The first segment of a robot finger turns from 0 to 90° on a 4.96 mm steel axle, in a channel 14.6 mm wide. Measured from that axle as (toward the palm, toward the tip), with the finger straight:

- a push rod's eye, 5.8 mm wide, acts at (-11.3, -9.3) on a 3 mm shoulder screw with 7.5 mm of shoulder and an M2.5 end;
- the next segment's tongue, 10.4 mm wide, hinges at (-4.5, 26.5) on a 3 mm axle;
- a 5 mm link pivots at (-8, 30.3) on another;
- a fixed 3.96 mm axle crosses the whole channel at (-3, 6), with a second 5 mm link on it that runs through this segment to the next, and should also serve as the stop just beyond both ends of travel.

A jolt puts 420 N on the eye and 730 N on the tongue's hinge. 160 a year, used indoors.

The push on the eye settles the material. Half of the 420 N bends the crank's thinner ear, which is 1.3 mm thick and, 6.3 mm from the eye's axis, 4.5 mm deep: 6 × 210 × 6.3 / (1.3 × 4.5²) = 302 MPa. 6061-T6 yields at about 275 MPa and 7075-T6 at about 500 MPa, so I mill it from 7075.

The 730 N hinge asks less. A fork for a 10.4 mm tongue inside a 14.4 mm body leaves cheeks of 1.9 mm, and only 1.3 mm once the axle's head is sunk: 730 / (2 × 3 × 1.3) = 94 MPa, which either alloy bears.

A central slot of 6.1 mm passes the eye and the link. A thin web on the back ties the two cheeks together, and the slot stays open to the palm, where the finger folds.

The crank's ears differ. The screw's shoulder seats on the tapped ear, 3.05 mm thick, and its head stands 0.1 mm off the other, 1.3 mm thick, so tightening can't pinch the eye.

Two hollows of 2.15 mm radius in the outline meet the fixed 3.96 mm axle 1.5° beyond each end of travel. The stops thus cost no extra piece. The hub is bored 6.5 mm for bronze bushes, with 1.05 mm of metal round them.

The model, in CadQuery:

```python
"""Proximal phalanx."""

import math
import cadquery as cq

EDGE = 0.3  # chamfer of the flanks' outer edges
SIDE_PLAY = 0.2
CORNER = 2.1  # upright corners that a 4 mm cutter leaves
PIN_RUN = 3.05
PHALANX_WIDTH = 14.4
TONGUE_WIDTH = 10.4
CRANK_SLOT = 6.1
FORK_SLOT = TONGUE_WIDTH + SIDE_PLAY
JOINT_AXLE = (3, 2, 4.5, 0.5, 1.5)
HEAD_SUNK = 0.1
KNUCKLE_BUSH = 6.5
ANCHOR = (-3, 6)
MIDDLE_JOINT, TIP_ANCHOR, CRANK = (-4.5, 26.5), (-8, 30.3), (-11.3, -9.3)
HUB_RADIUS, EYE_RADIUS = 4.3, 2.8
STOP_RADIUS = 2.15  # two hollows meet the anchor axle, 1.5 degrees beyond each end of the knuckle's travel
PROXIMAL = [(0, 0, HUB_RADIUS), (-3.8, 18, 5), (4.4, 25.5, -5), (-4.8, 30, 3.3), (-11.5, 32.2, 0.8), (-10.8, 14.7, 1.5), (-9, 6, -7),
            (*ANCHOR, -STOP_RADIUS), (0, 0, HUB_RADIUS), (-ANCHOR[1], ANCHOR[0], -STOP_RADIUS), (*CRANK, EYE_RADIUS), (-6, -12, -2.5), (-3, -5.9, 3.4)]
CRANK_RELIEF = [(-20, -20, 0), (8, -20, 0), (8, -4, 0), (0, 0, -4.9), (-5.5, 3, 0), (-20, 3, 0)]
HEAD_EAR = 4.35
THREAD_EAR = 6.1
PROXIMAL_WEB, PROXIMAL_FORK = -11.2, 17.5


def belt(plane, circles):
    """The outline that runs anticlockwise round circles (u, v, radius)."""
    ways = [math.atan2(b[1] - a[1], b[0] - a[0]) - math.asin((b[2] - a[2]) / math.dist(a[:2], b[:2])) for a, b in zip(circles, circles[1:] + circles[:1])]
    arcs = []
    for (u, v, r), before, after in zip(circles, ways[-1:] + ways, ways):
        sweep = (after - before) % math.tau if r >= 0 else -((before - after) % math.tau)
        arcs.append([(u + r * math.sin(before + sweep * k / 2), v - r * math.cos(before + sweep * k / 2)) for k in range(3)])
    outline = plane.moveTo(*arcs[0][0])
    for arc, following in zip(arcs, arcs[1:] + arcs[:1]):
        if math.dist(arc[0], arc[1]) > 1e-6:
            outline = outline.threePointArc(arc[1], arc[2])
        outline = outline.lineTo(*following[0])
    return outline.close()


def slot(width, v0, v1, y):
    """A slot from z = v0 to v1, cut from y toward +y."""
    return (
        cq.Workplane("XZ", origin=(0, y, 0))
        .center(0, (v0 + v1) / 2)
        .rect(width, v1 - v0)
        .extrude(-20)
        .edges("|Y")
        .fillet(CORNER)
    )


def side(x):
    """The plane at x; u and v are y and z, and it extrudes toward +x."""
    return cq.Workplane("YZ", origin=(x, 0, 0))


def between_heads(size, width):
    return width - 2 * (size[3] + HEAD_SUNK)


def axle_bore(size, width, point):
    """The room of an axle along x, through a fork of this width: a reamed bore, and a counterbore at each end."""
    head = between_heads(size, width) / 2
    return (
        side(0).moveTo(*point).circle(size[0] / 2).extrude(width / 2, both=True)
        .union(side(head).moveTo(*point).circle(size[2] / 2).extrude(4))
        .union(side(-head).moveTo(*point).circle(size[2] / 2).extrude(-4))
    )


part = (
    belt(side(0), PROXIMAL).extrude(PHALANX_WIDTH / 2, both=True)
    .cut(belt(side(-HEAD_EAR), CRANK_RELIEF).extrude(-5))
    .cut(belt(side(THREAD_EAR), CRANK_RELIEF).extrude(5))
    .faces("<X or >X").edges().chamfer(EDGE)
)
part = (
    part
    .cut(slot(CRANK_SLOT, -20, 40, PROXIMAL_WEB))
    .cut(slot(CRANK_SLOT, -20, 0, -16))
    .cut(slot(FORK_SLOT, PROXIMAL_FORK, 40, PROXIMAL_WEB))
    .cut(side(0).circle(KNUCKLE_BUSH / 2).extrude(PHALANX_WIDTH, both=True))
    .cut(side(0).moveTo(*CRANK).circle(PIN_RUN / 2).extrude(-10))
    .cut(side(0).moveTo(*CRANK).circle(2.5 / 2).extrude(10))
)
for joint in (MIDDLE_JOINT, TIP_ANCHOR):
    part = part.cut(axle_bore(JOINT_AXLE, PHALANX_WIDTH, joint))

result = part
```
